An infrared spectrometer rides under the rover's left rail and has to be kept from sand and stones. Datum: the lens axis at the front face; x outboard, y rearward, z up.

The rail's underside is at z 18, with M3 threads at x 29, y 16 and 40. Stay within 50 mm below it for ground clearance. The module is 44 mm wide, 19 high and 40 long, weighs 80 g, and is centred at x 12, z 0. It is screwed to a flat rear cover at y 50 and goes in with it from behind. Its 9 mm nose reaches through the front. The cover has M2.5 screws at (41.4, ±14.4) and (-14.4, 14.4). A lens hood in front takes M2 screws at (8.5, 8.5) and (-8.5, -8.5). The case is hung before the module goes in. Five a year.

Low down among stones, one solid shell is better than folded sheet with open corners. I mill it from 6061-T6, 63 x 50 x 36 mm, hollowed from the rear so that only the cover makes a joint. It hangs 36 mm below the rail, inside the 50 allowed.

Walls are 3 mm, thinning to 2.6 mm in the round lower inboard corner; the front wall gives the hood's M2 screws 3 mm of thread. The front has a 10 mm aperture for the 9 mm nose; left open, the 0.5 mm gap round it lets in fine sand. So a ring of soft closed-cell foam, 18 mm across with an 8 mm bore and 9 mm thick, is put on the nose before the module goes in. The module's face comes to y 10 and squeezes the ring to 7 mm against the front wall, which shuts the gap. Inside, the corners have radii of 9 and 14 mm. A stout cutter can reach the bottom of the 47 mm pocket, and the metal left in three corners takes the cover's M2.5 threads.

Two 3.4 mm holes in the roof take the mounting screws, put in from inside. Under each is an 8 mm hole in the floor for the screwdriver, closed afterwards with an M8 x 1 plug. The outboard face has shallow grooves and three blind holes, and the front has one more M2 hole, at (39, 4). That one goes through to the inside, so an M2 x 4 screw closes it against sand.

The model, in FreeCAD:

```python
"""Instrument case."""

import FreeCAD as App
import Part
from FreeCAD import Vector
import math

SIDES = (1, -1)
PITCH = {2: 0.4, 2.5: 0.45, 3: 0.5, 4: 0.7, 5: 0.8}
CLEAR = {2: 2.4, 2.5: 2.9, 3: 3.4, 4: 4.5}
TAP_SMALL = (5.3, 6.3)
TOP_SCREW_X, FLOOR_SCREW_Y, BOX_SCREW_Y = 64, 44, (68, 98)
CASE_SCREW_Y = (FLOOR_SCREW_Y, BOX_SCREW_Y[0])
CASE_X, CASE_Y, CASE_W, CASE_L, CASE_H, CASE_WALL, CASE_R, CASE_ROOM_R = 35, 28, 63, 50, 36, 3, 3, 9
CASE_SIDE = CASE_W - CASE_H / 2
CASE_SCREWS = [(CASE_SIDE - 3.6, CASE_H / 2 - 3.6), (CASE_SIDE - 3.6, 3.6 - CASE_H / 2), (3.6 - CASE_H / 2, CASE_H / 2 - 3.6)]
CASE_MOUNTS = [(TOP_SCREW_X - CASE_X, y - CASE_Y) for y in CASE_SCREW_Y]
CASE_HEEL_R, SEAM_Y, SEAM_DEPTH, FACE_SCREW = 6, 35, 0.4, (39, 4)
GROOVE_Y, GROOVE_Z, GROOVE_W, GROOVE_DEPTH, VENT_Y, VENT_Z, VENT_D = 15, (-2, 14), 2, 1, 26, (3, 6, 9), 1.2
APERTURE = 10  # a foam ring on the module's nose shuts the gap from behind
HOOD_SCREW = 8.5
DRIVER_PORT = 8  # M8 x 1, plugged, under each mounting screw
X, Y, Z = Vector(1, 0, 0), Vector(0, 1, 0), Vector(0, 0, 1)


def holes(shape, way, points, d, depth, point=False):
    """Drills the shape from each point along a direction; with point, the drill's cone stays."""
    for p in points:
        start = Vector(*p)
        shape = shape.cut(Part.makeCylinder(d / 2, depth, start, way))
        if point:
            shape = shape.cut(Part.makeCone(d / 2, 0, 0.3 * d, start + way * depth, way))
    return shape


def tapped(shape, way, points, d, thread, depth):
    """Blind tapped holes: the thread, and the tap drill's hole beyond it."""
    shape = holes(shape, way, points, d, thread)
    return holes(shape, way, points, d - PITCH[d], depth, point=True)


def case_outline(inset):
    """Section of the instrument case about the lens axis, or of the room inside it."""
    big = CASE_H / 2 - inset
    side = CASE_SIDE - inset
    corners = [
        (side, big, 1, 1, CASE_ROOM_R if inset > 0 else CASE_R),
        (-big, big, -1, 1, big - 1 if inset > 0 else CASE_R),
        (-big, -big, -1, -1, big - 1 if inset > 0 else big),
        (side, -big, 1, -1, CASE_ROOM_R if inset > 0 else CASE_HEEL_R),
    ]
    arcs = []
    for x, z, sx, sz, r in corners:
        k = r * (1 - math.sqrt(0.5))
        start, end = Vector(x, 0, z - sz * r), Vector(x - sx * r, 0, z)
        if sx * sz < 0:
            start, end = end, start
        arcs.append((start, Vector(x - sx * k, 0, z - sz * k), end))
    edges = []
    for i, (start, middle, end) in enumerate(arcs):
        edges.append(Part.Arc(start, middle, end).toShape())
        edges.append(Part.LineSegment(end, arcs[(i + 1) % 4][0]).toShape())
    return Part.Face(Part.Wire(edges))


HOOD_SCREWS = [(k * HOOD_SCREW, k * HOOD_SCREW) for k in SIDES]

part = case_outline(0).extrude(Y * CASE_L)
part = part.cut(case_outline(CASE_WALL).translated(Y * CASE_WALL).extrude(Y * CASE_L))
part = holes(part, Y, [(0, 0, 0)], APERTURE, CASE_WALL)
part = holes(part, Y, [(x, 0, z) for x, z in HOOD_SCREWS + [FACE_SCREW]], 2, CASE_WALL)
part = tapped(part, Y * -1, [(x, CASE_L, z) for x, z in CASE_SCREWS], 2.5, *TAP_SMALL)
part = holes(part, Z * -1, [(x, y, CASE_H / 2) for x, y in CASE_MOUNTS], CLEAR[3], CASE_WALL)
part = holes(part, Z, [(x, y, -CASE_H / 2) for x, y in CASE_MOUNTS], DRIVER_PORT, CASE_WALL)
part = holes(part, X * -1, [(CASE_SIDE, VENT_Y, z) for z in VENT_Z], VENT_D, GROOVE_DEPTH, point=True)

r = GROOVE_W / 2
low, high = GROOVE_Z[0] + r, GROOVE_Z[1] - r
a = Vector(CASE_SIDE, GROOVE_Y - r, low)
b = Vector(CASE_SIDE, GROOVE_Y + r, low)
c = Vector(CASE_SIDE, GROOVE_Y + r, high)
d = Vector(CASE_SIDE, GROOVE_Y - r, high)
groove = Part.Wire([
    Part.Arc(a, Vector(CASE_SIDE, GROOVE_Y, GROOVE_Z[0]), b).toShape(),
    Part.LineSegment(b, c).toShape(),
    Part.Arc(c, Vector(CASE_SIDE, GROOVE_Y, GROOVE_Z[1]), d).toShape(),
    Part.LineSegment(d, a).toShape(),
])
part = part.cut(Part.Face(groove).extrude(X * -GROOVE_DEPTH))
part = part.cut(Part.makeBox(SEAM_DEPTH, GROOVE_W, CASE_H,
                             Vector(CASE_SIDE - SEAM_DEPTH, SEAM_Y - GROOVE_W / 2, -CASE_H / 2)))

result = part.removeSplitter()
Part.show(result)
```
